This deck joins the lower and upper halves of a desktop robot arm's base and carries its display and sockets; 2,000 are needed a year. From the arm's turning axis, x forward, four M2.5 standoffs stand below at (±29, ±24.5) and four 5 mm pillars with M3 threads above at (±17, ±17). It also holds a display with 11.5 × 30 mm glass centred at (−41.5, −5) and M2 screws 39.5 mm apart in y, an antenna socket of 6.35 mm at (−27.5, 9), and an M8 power socket at (−41, 22.5). Board plugs and a switch at x −23.5 to 25, y 22 to 26 must be reached from above. A servo just above has its plugs at x 11.5 to 17.1, y ±9.5, and its lead is already plugged in below when the servo comes down. On the turning axis this servo has a 6 mm stub, to be reached through the deck, and round it a loose 19.2 mm idler disc, which ends 0.5 mm above the deck and is kept on by it. The stalled arm tilts the pillars with 5.88 N m. The base plate underneath reaches x −56 to 36 and y ±40.

Everything this deck holds is bolted through it, so a flat plate does the job: 1.5 mm 5052-H32, cut by laser and anodised, with no bend.

The outline follows the access. Between the standoffs the +y edge steps in to y = 20.5, which uncovers the plugs and the switch; the −y edge mirrors it. Ears reach out to the front standoffs, and the rear keeps its full 56 mm width for display and power socket. A slot 7 mm wide runs in from the front edge and widens to 9 × 19 mm under the servo's plugs, so the connected lead slides in sideways. The display window leaves 0.3 mm round the glass.

Tilted towards one corner, the 5.88 N m loads that pillar with 5,880/48.1 = 122 N. The sheet between pillar and standoff has to carry it in bending. That is the deck's weak place, to be proved by a stall test.

The part in CadQuery (millimetres):

```python
"""Middle deck."""

import math
import cadquery as cq

T = 1.5
M2_HOLE = 2.2
M25_HOLE = 2.7
M3_HOLE = 3.2
PORT_X = 14.3
STANDOFF_X, STANDOFF_Y = 29, 24.5  # the 58 x 49 pattern of single-board computers
PILLAR_XY = 17
DECK_REAR, DECK_LEDGE, DECK_WAIST = -50, -25.5, 20.5
DISPLAY_AT = (-41.5, -5)
DISPLAY_GLASS = (11.5, 30)
DISPLAY_SCREWS = 39.5
ANTENNA_AT = (-27.5, 9)
SMA_D = 6.35
JACK_AT = (-41, 22.5)
JACK_THREAD = 8
KEYHOLE_Y, KEYHOLE_D, KEYHOLE_MOUTH = 14.7, 8, 4  # open cable ways in both edges of the middle deck
SIDES = (1, -1)


def both(*corners):
    """Corners on the +y side, followed by their mirror images."""
    return [*corners, *[(c[0], -c[1], *c[2:]) for c in reversed(corners)]]


def plate(corners):
    """A plate with its top at T; a corner is (x, y, radius)."""
    body = cq.Workplane("XY", origin=(0, 0, T)).polyline([c[:2] for c in corners]).close().extrude(-T)
    for radius in sorted({c[2] for c in corners}):
        points = [c[:2] for c in corners if c[2] == radius]
        body = (
            body.edges("|Z")
            .filter(lambda e: any(math.hypot(e.Center().x - x, e.Center().y - y) < 0.01 for x, y in points))
            .fillet(radius)
        )
    return body


STANDOFFS = [(i * STANDOFF_X, j * STANDOFF_Y) for i in SIDES for j in SIDES]
PILLARS = [(i * PILLAR_XY, j * PILLAR_XY) for i in SIDES for j in SIDES]


def make_middle_deck():
    ear_x, ear_y = STANDOFF_X + 3, STANDOFF_Y + 3.5
    deck = plate(both(
        (PORT_X - 4, 9.5, 1.5), (PORT_X + 5, 9.5, 1.5), (PORT_X + 5, 3.5, 1), (ear_x, 3.5, 1),
        (ear_x, ear_y, 2.9), (STANDOFF_X - 3, ear_y, 2.9), (STANDOFF_X - 3, DECK_WAIST, 3),
        (DECK_LEDGE, DECK_WAIST, 3), (DECK_LEDGE, ear_y, 2.9), (DECK_REAR + 4, ear_y, 1), (DECK_REAR, ear_y - 4, 1),
    ))
    x, y = DISPLAY_AT
    window = (
        cq.Workplane("XY")
        .box(DISPLAY_GLASS[0] + 0.6, DISPLAY_GLASS[1] + 0.6, T, centered=(True, True, False))
        .edges("|Z").fillet(0.3)
        .translate((x, y, 0))
    )
    return (
        deck
        .pushPoints([(0, j * (KEYHOLE_Y + ear_y) / 2) for j in SIDES])
        .rect(KEYHOLE_MOUTH, ear_y - KEYHOLE_Y).cutBlind(-T)
        .pushPoints([(0, j * KEYHOLE_Y) for j in SIDES]).hole(KEYHOLE_D)
        .cut(window)
        .pushPoints([(x, y + DISPLAY_SCREWS / 2), (x, y - DISPLAY_SCREWS / 2)]).hole(M2_HOLE)
        .pushPoints(STANDOFFS).hole(M25_HOLE)
        .pushPoints(PILLARS).hole(M3_HOLE)
        .pushPoints([(0, 0)]).hole(10)  # reaches the base servo's stub
        .pushPoints([(ANTENNA_AT[0], -0.5), (ANTENNA_AT[0], -ANTENNA_AT[1])]).hole(4.5)
        .pushPoints([ANTENNA_AT]).hole(SMA_D + 0.25)
        .pushPoints([JACK_AT]).hole(JACK_THREAD + 0.2)
    )


result = make_middle_deck()
```
